Needed: 2,000 a year of the left wall (seen from the rear) of a pump controller 400 mm long. It closes the side, lets in cooling air and keeps the frame square while the lid is off.

Datum: the case's lower rear corner; y forward, z up.
- M4 threads in the frame behind it, at (y, z): (10, 13), (390, 30), and y 10, 131, 252, 373 at z 84.
- The lid's edge comes down to z 92.
- End walls' feet: underside at z 1.2. Nothing may hang below z 0. Screw heads under the feet begin 9.5 mm inward of this panel's inner face.
- Air: at least 3,000 mm² of openings. The frame leaves y 222 to 382 and z 8.6 to 73.6 uncovered.
- No opening may pass a 12.5 mm ball.
- Indoor air; visible surface; must join the protective earth.

A flat wall with one bend does the whole job. It is 1.2 mm galvanised DX51D steel, punched, bent and powder-coated, with the lands round the screws masked so that they carry the earth.

Ninety-three upright slots of 19 x 2 mm give 3,450 mm² and stop far more than a 12.5 mm ball. They stand in three rows between z 9 and 70, inside the field that the frame leaves uncovered. Webs of 3 mm between slots and 2 mm between rows keep the sheet flat in punching.

At the bottom a 9 mm lip turns in under the end walls' feet. Its 1.2 mm fills exactly the height down to z 0, so both faces of the lip are masked too: a coat of about 0.07 mm a face would bring it 0.14 mm too low. Its edge stays 1.7 mm clear of the screw heads. The top edge ends at z 91.5, a 0.5 mm seam below the lid. Six 4.5 mm holes give the M4 screws some play.

CAD program (build123d, mm):

```python
"""Left side panel; x starts at the middle of the case's width, not at its corner, y and z as in the brief."""

from build123d import *

W = 196
L = 400
T, R = 1.2, 1  # sheet, inner bend radius
PLAY = 0.3  # inside each flank of the cover, for the coat and the bends
INNER = W / 2 - T - PLAY  # half the width between the side panels
SEAM, SEAM_GAP, LIP = 92, 0.5, 9  # the cover's lower edge; the side panel's lip
CLEAR = {3: 3.4, 4: 4.5}
SLOT_L, SLOT_W, SLOT_PITCH = 19, 2, 5
SIDE_VENT_AT, SIDE_VENT_PITCH, SIDE_VENTS = (304, 39.5), 21, (31, 3)


def grid(xs, ys):
    return [(x, y) for x in xs for y in ys]


def flanks(points):
    return [Location((s * INNER, y, z), (0, 90 * s, 0)) for y, z in points for s in (-1, 1)]


SIDE_Y = [10 + 121 * k for k in range(4)]
SIDE_Z = 84
REAR_LOW, FRONT_LOW = (SIDE_Y[0], 13), (L - 10, 30)
SIDE_SEATS = flanks([REAR_LOW, FRONT_LOW] + grid(SIDE_Y, [SIDE_Z]))


def section(*points):
    """Section of bent sheet along its middle line."""
    with BuildSketch() as sheet:
        with BuildLine():
            FilletPolyline(*points, radius=R + T / 2)
        trace(line_width=T)
    return sheet.sketch


def holes(seats, d, reach=8):
    with Locations(*seats):
        Cylinder(d / 2, 2 * reach, mode=Mode.SUBTRACT)


hand = -1

x = hand * (INNER + T / 2)
with BuildPart() as panel:
    with BuildSketch(Plane.XZ):
        add(section((x, SEAM - SEAM_GAP), (x, T / 2), (hand * (INNER + T - LIP), T / 2)))
    extrude(amount=-L)
    with BuildSketch(Plane.YZ.offset(x)):
        with Locations(SIDE_VENT_AT), GridLocations(SLOT_PITCH, SIDE_VENT_PITCH, *SIDE_VENTS):
            SlotOverall(SLOT_L, SLOT_W, rotation=90)
    extrude(amount=T, both=True, mode=Mode.SUBTRACT)
    holes(SIDE_SEATS, CLEAR[4])

result = panel.part
```
